Each rotor of a small quadcopter is driven by its own motor through one pair of gears. This part holds both. Datum: rotor axis, z = 0 at the shell seam, outward positive.
- Two oil-soaked bushes, 4 mm outside and 3 mm long, fill z = -3 to 0 and 14.3 to 17.3. Thrust, 0.6 N, pushes the lower one up.
- The motor, 7 x 20 mm, stands at -13.4 mm with its face at z = -3.4, shaft down. Its 4.64 mm pinion enters from above, and its leads come down the inward side.
- The gear, 11.8 mm in radius, turns below z = -5.
- The shells clamp at z = 0 and -1.1, round 1.6 mm screw holes at -31.1 mm, and at 14.8 mm radius 52° either side of outward. The lower seats have recesses 3.2 mm wide.
- The pod is 16.7 mm in radius inside. A rib across it, 12.4 mm out, rises to z = 0. Its roof is at most 11.7 mm up inside, but is raised over the motor and from there to the rotor axis, where it lies at z = 14.7 to 15.6 and has a 7.6 mm hole.
- A guard's tongue slides in over z = 0 and stops 9.8 mm out.
- A light board at -22.7 mm must be held down at z = -7.
- Blades pass at 130 to 187 Hz.
- 120,000 a year.

The gear centres matter most, so the bush seats and the motor's seat are in one moulding. It is nylon 6, because oil from the bushes can crack stressed ABS.

A 1.1 mm deck carries a 7 mm tower. The bush seats are 3.93 mm, a 0.07 mm press. The lower bush goes in from below against a shoulder, so thrust doesn't rest on the press fit. The motor is gripped over 2.5 mm at its foot in a 6.93 mm seat, and by three crush ribs that run from the seat's floor up to z = 10.5; the sleeve is slit 2.6 mm wide for the leads.

Each screw passes through a closed eye with a spigot below, which drops into the shell's recess and fixes the position. Gussets, 0.9 mm thick, run from the tower to the two outer eyes, and a spine stiffens the tail, to keep the rotor's rocking above the blade frequency. A wall stops the guard, and a keel reaches down to the light board. All of it leaves a plain two-part mould. For that, the crush ribs run right down to the seat's floor at z = -3.4: if they ended at the top of the motor's seat, at z = -0.9, they would stand 0.065 mm proud of it and catch the core as it draws upward.

CAD program (build123d, mm):

```python
"""Carrier."""

import math
from build123d import *

ROTOR_SQUARE = 143
AXIS_U = ROTOR_SQUARE / math.sqrt(2)
MODULE = 0.4
PINION_TEETH, GEAR_TEETH = 9, 58
SHIFT = 0.4
ADDENDUM = 0.9
CENTRES = MODULE * (PINION_TEETH + GEAR_TEETH) / 2
WALL = 0.9
RIB = 0.9
DRAFT, SLIGHT_DRAFT = 1, 0.6
POD_R = 17.6
GUARD_W = 13
CLEAR_D = 1.6
WELL_D = 3.4
SPIGOT_D = 3
CLAMP_D = 4
SPIGOT_L = 0.8
POD_SCREW_R, POD_SCREW_ANGLE = 14.8, 52
NECK_U = 70
POD_SCREWS = [(AXIS_U + POD_SCREW_R * math.cos(math.radians(POD_SCREW_ANGLE)), side * POD_SCREW_R * math.sin(math.radians(POD_SCREW_ANGLE))) for side in (1, -1)]
CARRIER_SEATS = [*POD_SCREWS, (NECK_U, 0)]
LIGHT_U = 78.4
LIGHT_L = 9.6
LIGHT_SEAT_Z = -8.8
WINDOW_T = 1
PCB_T = 0.8
CORELESS_MOTOR_D = 7  # can diameter
MOTOR_Z = -3.4
DECK_T, DECK_U, SPOKE_W = 1.1, 113.1, 4.4
EYE_D, DECK_PLAY = 5.2, 0.2
GUSSET_H, SPINE_H = (10, 3.5), 3  # gussets from the tower to the eyes, and a spine under the tail
TOWER_D = 7
TOWER_Z = (-2.8, 17.1)
SLEEVE_D, SLEEVE_TOP, SLEEVE_SLOT, MOTOR_GRIP_L, SLEEVE_RIBS = 9, 12, 2.6, 2.5, 3
BUSH_D = 4
BUSH_L = 3
BUSH_PROUD = 0.2
COLLAR_Z = TOWER_Z[1] + BUSH_PROUD
SEAT_GRIP = 0.07
CRUSH_GRIP = 0.2
LEAD_IN = 0.3
GUARD_STOP_U, GUARD_STOP_H = 110.5, 6


def post(d, start, end, draft=SLIGHT_DRAFT):
    """A round post or core pin along z, d across at its tip, z = start, and wider toward its root, z = end."""
    root = d / 2 + abs(end - start) * math.tan(math.radians(draft))
    low, high = (d / 2, root) if start < end else (root, d / 2)
    foot = Plane.XY.offset(min(start, end))
    return Solid.make_cone(low, high, abs(end - start), foot) if draft else Solid.make_cylinder(d / 2, abs(end - start), foot)


def block(x, y, start, end, draft=SLIGHT_DRAFT, corner=0):
    """A rib or a block between two x and two y at its tip, z = start, and wider toward its root, z = end."""
    with BuildPart() as part:
        with BuildSketch(Plane.XY.offset(start)):
            with Locations((sum(x) / 2, sum(y) / 2)):
                size = abs(x[1] - x[0]), abs(y[1] - y[0])
                RectangleRounded(*size, corner) if corner else Rectangle(*size)
        spread = abs(end - start) * math.tan(math.radians(draft))
        with BuildSketch(Plane.XY.offset(end)):
            with Locations((sum(x) / 2, sum(y) / 2)):
                size = [s + 2 * spread for s in size]
                RectangleRounded(*size, corner + spread) if corner else Rectangle(*size)
        loft(ruled=True)
    return part.part


def ramped(rib, x, z, size, way=1, angle=45):
    """A rib whose top corner at x, z is cut down by size; way is the side of x that the corner points to."""
    return rib.split(Plane((x, 0, z - size), z_dir=(way * math.tan(math.radians(angle)), 0, 1)), keep=Keep.BOTTOM)


def about(middle, size):
    return middle - size / 2, middle + size / 2


BUSH_SEATS = (TOWER_Z[0] - BUSH_PROUD, COLLAR_Z - BUSH_L)
PINION_D = MODULE * (PINION_TEETH + 2 * (ADDENDUM + SHIFT))
LIGHT_TOP = LIGHT_SEAT_Z + WINDOW_T + PCB_T


def bore(d, floor, mouth, lead_in=LEAD_IN):
    """A straight seat along z, with a lead-in at its mouth."""
    way = math.copysign(1, mouth - floor)
    with BuildPart() as seat:
        with BuildSketch(Plane.XZ):
            corners = [(0, floor), (d / 2, floor), (d / 2, mouth - way * lead_in), (d / 2 + lead_in * 0.6, mouth), (0, mouth)]
            Polygon(*corners[::int(way)], align=None)
        revolve(axis=Axis.Z)
    return seat.part


def carrier_bores():
    """What is formed from above, and what from below."""
    with BuildPart() as above:
        add(bore(BUSH_D - SEAT_GRIP, BUSH_SEATS[1], TOWER_Z[1]))
        with Locations((-CENTRES, 0)):
            # The can is gripped at its foot, and by three crush ribs up the drafted, slit sleeve
            add(post(CORELESS_MOTOR_D + 0.04, MOTOR_Z + MOTOR_GRIP_L, SLEEVE_TOP))
            add(post(CORELESS_MOTOR_D - SEAT_GRIP, MOTOR_Z, MOTOR_Z + MOTOR_GRIP_L, 0))
            # The ribs start on the seat's floor, so that the core can draw upward
            with PolarLocations(CORELESS_MOTOR_D / 2 + 0.3, SLEEVE_RIBS):
                add(post(0.6 + CRUSH_GRIP, SLEEVE_TOP - 1.5, MOTOR_Z, 0), mode=Mode.SUBTRACT)
            add(block((-SLEEVE_D, 0), about(0, SLEEVE_SLOT), 1, SLEEVE_TOP))
    with BuildPart() as below:
        add(bore(BUSH_D - SEAT_GRIP, BUSH_SEATS[0] + BUSH_L, TOWER_Z[0]))
        add(post(BUSH_D - 0.8, BUSH_SEATS[1], BUSH_SEATS[0] + BUSH_L))
        with Locations((-CENTRES, 0)):
            add(post(PINION_D + 0.5, MOTOR_Z, MOTOR_Z - RIB, DRAFT))
    return above.part, below.part


def spigot(root):
    """A spigot that hangs from z = root, with a lead-in."""
    with BuildPart() as stub:
        add(post(SPIGOT_D, root - SPIGOT_L, root))
        chamfer(stub.edges().sort_by(Axis.Z)[0], LEAD_IN / 2)
    return stub.part


seats = [(u - AXIS_U, v) for u, v in CARRIER_SEATS]
(ear_u, ear_v), tail, front = seats[0], seats[2][0], DECK_U - AXIS_U
with BuildPart() as carrier:
    with BuildSketch():
        half = [(tail, SPOKE_W / 2), (-CENTRES - 5, SPOKE_W / 2 + 0.6), (-CENTRES, SLEEVE_D / 2 + 0.6), (0, SLEEVE_D / 2 + 0.5),
                (ear_u - 2, ear_v + 1.2), (ear_u + 1, ear_v + 1.2), (front, ear_v - 1)]
        Polygon(*((u, -v) for u, v in half), *half[::-1], align=None)
        with Locations(*seats):
            Circle(EYE_D / 2)
        with BuildSketch(mode=Mode.INTERSECT):
            Circle(POD_R - WALL - DECK_PLAY)
            Rectangle(2 * CENTRES * 3, 2 * POD_R, align=(Align.MAX, Align.CENTER))
    extrude(amount=-DECK_T)
    # Each eye is closed round its screw, and a spigot under it sits in the top of the screw's well
    with Locations(*seats):
        add(spigot(-DECK_T))
        Hole(CLEAR_D / 2)
    add(post(TOWER_D, TOWER_Z[1], 0))
    add(post(TOWER_D, TOWER_Z[0], -DECK_T))
    fillet(carrier.edges().group_by(Axis.Z)[-1], 0.4)
    with Locations((-CENTRES, 0)):
        add(post(SLEEVE_D, SLEEVE_TOP, 0))
        add(post(SLEEVE_D, MOTOR_Z - RIB, -DECK_T))
    add(block((-CENTRES + 2, 0), about(0, RIB), SLEEVE_TOP - 1, 0))
    reach = POD_SCREW_R - CLAMP_D / 2 - LEAD_IN
    fall = math.degrees(math.atan2(GUSSET_H[0] - GUSSET_H[1], reach - TOWER_D / 2))
    with PolarLocations(0, 2, -POD_SCREW_ANGLE, 4 * POD_SCREW_ANGLE):
        add(ramped(block((0, reach), about(0, RIB), GUSSET_H[0], 0), TOWER_D / 2 + 0.5, GUSSET_H[0], 0, angle=fall))
    add(block((tail + WELL_D / 2 + RIB + LEAD_IN, -CENTRES - SLEEVE_D / 2 + 0.5), about(0, RIB), -DECK_T - SPINE_H, -DECK_T))
    # The guard's tongue slides over the deck against this wall
    add(block(about(GUARD_STOP_U - AXIS_U, RIB), about(0, GUARD_W - 1), GUARD_STOP_H, 0))
    add(block((0, GUARD_STOP_U - AXIS_U), about(0, RIB), GUARD_STOP_H, 0))
    # This keel holds the light board down
    add(block(about(LIGHT_U - AXIS_U, LIGHT_L - 3), about(0, RIB), LIGHT_TOP, -DECK_T))
    add(list(carrier_bores()), mode=Mode.SUBTRACT)

result = carrier.part
```
